The right flap's servo sits in the wing and must come out from below for service. Design the lid that closes its bay and carries it, 15 a year.

Datum: under the servo arm's hub, on the underside of the bay's frame; x outboard, y aft, z up. The frame's opening runs from x −44.7 to 7 and y −19.1 to 39.3. The skin below it is cut back to x −54.2 to 16.5 and y −21.6 to 41.8. The frame has pilot holes for 2.2 mm screws at x −49.7 and 12, y −14.1 and 34.3. The room above ends at z 20.5.

The servo lies on its side with its shaft along x at z 10. The case is 40.4 × 20 mm and starts 10.1 mm ahead of the shaft. Its ears rest at x −16, with holes 49.5 × 10 mm apart. The 28 mm arm swings from 22° aft of straight down to 23° forward, in the plane x 0, and can stall at 3.2 N m. Rain and grit come from below.

If the servo hangs on the lid, four screws free both once the pushrod is off, and nobody has to work inside a wing 50 mm deep. The lid then takes the pushrod's force: 3.2 N m / 28 mm = 114 N.

Plate and posts in one piece suit nylon powder printing at this number; the part is painted afterwards. The plate is 2.2 mm thick and 69.7 × 62.4 mm, which leaves 0.5 mm to the skin all round. It laps the frame by 9 mm at the ends, where the screws go, and by 2 mm at the front and rear.

Two posts, 19 mm high, stand at the ends of the case and take its ears with four tapping screws. Each is 10 mm deep behind the ears and 8.2 mm long. Half the rod's force at the upper screw, 57 N × 15 mm, bends it with about 8 MPa, which PA12 carries lastingly.

The arm leaves through a slot of 9 × 30 mm. It is kept short, since water and grit enter there.

The part in CadQuery (millimetres):

```python
"""Right flap cover. It is drawn as the left one, with x outboard, and mirrored at the end: in the result x runs inboard."""

import cadquery as cq

CLEAR = {2: 2.4, 2.2: 2.6, 2.9: 3.3, 3: 3.4, 4: 4.5, 5: 5.5, 6: 6.6, 8: 9, 10: 10.5}  # clearance holes by screw size
PILOT = {2.2: 1.7, 2.9: 2.3}  # pilot holes of tapping screws
TRIM_RADIUS = 3.1
SERVO_LENGTH = 40.4
SERVO_WIDTH = 20
SERVO_PITCH = 49.5
SERVO_ACROSS = 10
SERVO_DOWN = 26.7
SERVO_AXIS = 10.1
SERVO_PLANE = 16
SERVO_POST = 8.5
ARM_THICK = 2
COVER_THICK = 2.2
COVER_LAP = (9, 2)


def block(xs, ys, zs):
    return cq.Workplane("XY", origin=(xs[0], ys[0], zs[0])).box(xs[1] - xs[0], ys[1] - ys[0], zs[1] - zs[0], centered=False)


def servo_holes():
    middle = SERVO_LENGTH / 2 - SERVO_AXIS
    return [(middle + end * SERVO_PITCH / 2, side * SERVO_ACROSS / 2) for end in (1, -1) for side in (1, -1)]


def bay_limits(lap=(0, 0)):
    """The opening that servo and posts need, in the bay's frame, widened by lap."""
    return (-SERVO_PLANE - SERVO_DOWN - 2 - lap[0], 7 + lap[0]), (-SERVO_AXIS - SERVO_POST - 0.5 - lap[1], SERVO_LENGTH - SERVO_AXIS + SERVO_POST + 0.5 + lap[1])


def bay_screws():
    xs, ys = bay_limits((COVER_LAP[0] - 4, -5))
    return [(x, y) for x in xs for y in ys]


def servo_cover():
    """The servo is screwed to two posts on the cover, and comes out with it."""
    cover = block(*bay_limits(COVER_LAP), (-COVER_THICK, 0)).edges("|Z").fillet(TRIM_RADIUS)

    post_top = SERVO_WIDTH / 2 + SERVO_ACROSS / 2 + 4
    far_end = SERVO_LENGTH - SERVO_AXIS
    for ends in ((-SERVO_AXIS - SERVO_POST, -SERVO_AXIS - 0.3), (far_end + 0.3, far_end + SERVO_POST)):
        cover = cover.union(block((-SERVO_PLANE - 10, -SERVO_PLANE), ends, (0, post_top)))

    pilots = (
        cq.Workplane("YZ", origin=(-SERVO_PLANE, 0, SERVO_WIDTH / 2))
        .pushPoints(servo_holes())
        .circle(PILOT[2.9] / 2)
        .extrude(-10)
    )
    arm_slot = (
        cq.Workplane("XY", origin=(0, 2, 0))
        .rect(ARM_THICK + 7, 30)
        .extrude(-10)
        .edges("|Z")
        .fillet(2)
    )
    return (
        cover.cut(pilots)
        .cut(arm_slot)
        .copyWorkplane(cq.Workplane("XY"))
        .pushPoints(bay_screws())
        .hole(CLEAR[2.2], COVER_THICK)
    )


result = servo_cover().mirror("YZ")
```
